- Holds a power connector inside the detachable front boom of a drone, so that it mates blind when the boom is slid on.
- Datum: the connector's mating face, x = 0, forward positive.
- Boom: oval tube, 35.6 x 43.6 inside with 13.8 corners, open 174 behind the datum. Size scatter: up to 0.5 a side.
- The bore behind the datum later slides over a close-fitting sleeve and must stay clean.
- A 3.4 hole in the boom's floor at x 12; a drain at x 31.
- A latch's catch is screwed to the boom's outer flank at x -166; its two nuts and screw ends stand 3 into the bore.
- Connector: 25 across, 22 long, two side flats 22 apart; leads leave forward. Its axis lies 0.5 below the boom's, as its partner rests on the floor too.
- Mating push: allow 50 N, at every rigging.
- It must come out for repair.
- 200 a year.

Glue would smear along the very bore that has to slide later, so this part goes in dry. One M3 screw through the floor sets its depth and pulls it down. It goes in before the latch's catch is screwed on, and for a repair the catch comes off first, as the part can't pass its nuts.

The outline is 34.2 x 42.2, which leaves 0.7 a side: 0.5 for the tube's scatter, about 0.15 for the print's own, and 0.05 to spare. At 34.6 x 42.6 the tube's scatter alone would use up the gap, and the part could jam in the tightest tube. The 0.4 of height between the two is taken off the top only, so that the connector keeps its height above the floor. Resting on the floor, it brings the connector 0.5 below the boom's axis, in line with its partner.

It is printed in PA12: a 3 mm web at the rear, a 1.5 rim and a 1.5 wall round the connector. The rest is open, as 50 N needs no more. A rib 9 wide under the connector holds the brass insert, in a hole 4 across and 7.5 deep.

The connector's seat is 25.2 across with flats 22.2 apart, so it can't turn. It is 22 deep and ends on a shoulder, which takes the mating push; an 18 mm bore lets the leads through. Epoxy, applied on the bench, holds the connector in its seat when the boom is drawn off; for a repair both come out together. At 24 long the part stays 7 short of the drain's centre.

The part in CadQuery (millimetres):

```python
"""Boom bulkhead. Carries the plug. It slides into the front boom dry, and one screw sets its depth."""

import cadquery as cq

INSERT_L = 6
BOOM_H = 46
BOOM_W, BOOM_R, BOOM_WALL = 38, 15, 1.2
BOOM_SLEEVE = (332, 554)
SLEEVE_PLAY = 0.5
PRINT_PLAY = 0.2  # a side, for the print's own scatter; in height it all comes off the top
BULKHEAD_SCREW = 590
POWER_PLUG_D = 25
POWER_PLUG_L = 22
PLUG_FLAT, PLUG_PLAY = 1.5, 0.1  # two flats clock each round connector in its seat


def boom_solid(x0, x1, grow=0):
    return (
        cq.Workplane("YZ")
        .workplane(offset=x0)
        .rect(BOOM_W + 2 * grow, BOOM_H + 2 * grow)
        .extrude(x1 - x0)
        .edges("|X")
        .fillet(BOOM_R + grow)
    )


def flatted(d, x0, x1, play=0):
    """A round connector's body with its two flats, or its seat."""
    half = d / 2 - PLUG_FLAT + play
    plane = cq.Workplane("YZ", origin=(x0, 0, 0))
    flats = plane.rect(2 * half, 2 * d).extrude(x1 - x0)
    return plane.circle(d / 2 + play).extrude(x1 - x0).intersect(flats)


HOLDER_L, LEAD_BORE = POWER_PLUG_L + 2, 18  # what holds either half of the boom's connector
BOOM_PLUG_X, SLEEVE_FLOOR = BOOM_SLEEVE[1] + HOLDER_L, BOOM_WALL + SLEEVE_PLAY - BOOM_H / 2

x = BULKHEAD_SCREW - BOOM_PLUG_X
grow = -BOOM_WALL - SLEEVE_PLAY - PRINT_PLAY

body = boom_solid(0, HOLDER_L, grow).translate((0, 0, -PRINT_PLAY))  # its underside stays on the boom's floor

inside = cq.Workplane("YZ", origin=(3, 0, 0))
socket = inside.circle(POWER_PLUG_D / 2 + 1.6).extrude(HOLDER_L)
rib = inside.center(0, -BOOM_H / 2).rect(9, BOOM_H).extrude(HOLDER_L)  # a rib for the insert
pocket = (
    boom_solid(3, 3 + HOLDER_L, grow - 1.5)
    .translate((0, 0, -PRINT_PLAY))
    .cut(socket)
    .cut(rib)
)

lead_bore = cq.Workplane("YZ").circle(LEAD_BORE / 2).extrude(HOLDER_L)
insert_hole = cq.Workplane("XY", origin=(x, 0, SLEEVE_FLOOR)).circle(4 / 2).extrude(INSERT_L + 1.5)

result = (
    body.cut(pocket)
    .cut(flatted(POWER_PLUG_D, 0, POWER_PLUG_L, PLUG_PLAY))
    .cut(lead_bore)
    .cut(insert_hole)
)
```
